- The trailing wheel under a robotic mower's tail. It rolls at 0.37 m/s and is dragged round whenever the mower turns.
- Datum: the wheel's centre, on its axle; mm.
- Axle: fixed stainless rod, 7.94 across, 32 above the ground. No grease, no separate bearing.
- A washer on one side and a cap on the other leave 28.5 between them for the hub.
- The fork's leg passes 30 to one side, its crossbar 43 from the axle.
- Load: up to 150 N when someone leans on the tail.
- Wet soil and sand, hosing, sun. It must not cut into soft turf.
- 100,000 a year.

Soft turf asks for width, so the tread is 32 mm wide at a radius of 32. It is crowned by 2.3 mm: on firm ground it touches near the middle and scuffs less when it is dragged round.

PA6 runs dry on steel and stands sand better than most cheap plastics. The hub is 27 mm long and bored 8.24 mm at its middle, 0.3 over the rod, for swelling and grit. The bore opens slightly toward both ends, so the middle wears in first. Spread over the whole hub, 150 N is 150 / (7.94 × 27) = 0.7 MPa, which leaves plenty for that uneven contact.

Endways the hub needs room to swell. PA6 that is soaked through grows by about 2.5 %. A hub of 28 mm would grow by 28 × 0.025 = 0.7 mm, and washer and cap would leave it only 0.5: in a wet season the wheel could bind and skid. At 27 mm the hub is 27.7 long when soaked, and still has 0.8 of play in its 28.5.

A solid roller this thick would sink and warp as it cools. Instead a 3 mm web stands in the middle, with six ribs of 1.9 mm on each side between hub and tread. The injection mould parts at the web, and both halves pull straight out without slides.

CAD program (FreeCAD, mm):

```python
"""Caster wheel. A crowned roller with a middle web; it runs on the fork's axle, which lies along z here."""

import math
import FreeCAD as App
import Part
from FreeCAD import Vector

CASTER_R = 32
DRAFT = 1
STEM_D = 8
CASTER_WIDTH = 32
CASTER_HUB = 27  # soaked PA6 grows by 2.5 %; washer and cap stand 28.5 apart


def polar(radius, angle):
    return radius * math.cos(math.radians(angle)), radius * math.sin(math.radians(angle))


def pad(x, y, length, width, z0, z1, draft=DRAFT, turn=0):
    """A rib or block, length x width at z0, that narrows toward z1."""
    inset = abs(z1 - z0) * math.tan(math.radians(draft))
    wires = []
    for z, d in ((z0, 0), (z1, inset)):
        corners = [Vector(a * (length / 2 - d), b * (width / 2 - d), z) for a, b in ((1, 1), (-1, 1), (-1, -1), (1, -1))]
        wires.append(Part.makePolygon(corners + corners[:1]))
    block = Part.makeLoft(wires, True, True)
    block.Placement = App.Placement(Vector(x, y, 0), App.Rotation(Vector(0, 0, 1), turn))
    return block


half, hub, bore = CASTER_WIDTH / 2, CASTER_HUB / 2, STEM_D / 2 + 0.12

crown = Part.Arc(Vector(CASTER_R - 2.3, 0, -half), Vector(CASTER_R, 0, 0), Vector(CASTER_R - 2.3, 0, half)).toShape()
side = [(CASTER_R - 3.9, half), (CASTER_R - 4.2, 1.5), (7.2, 1.5), (6.9, hub), (bore + 0.5, hub), (bore + 0.13, hub - 0.5)]
points = [(CASTER_R - 2.3, half), *side, (bore, 0), *[(r, -z) for r, z in side[::-1]], (CASTER_R - 2.3, -half)]
outline = Part.makePolygon([Vector(r, 0, z) for r, z in points])
profile = Part.Face(Part.Wire([crown] + outline.Edges))
wheel = profile.revolve(Vector(0, 0, 0), Vector(0, 0, 1), 360)

ribs = [pad(*polar(17.5, turn), 23, 1.9, way, way * (hub - 3), turn=turn) for turn in range(0, 360, 60) for way in (1, -1)]
result = wheel.multiFuse(ribs).removeSplitter()
Part.show(result)
```
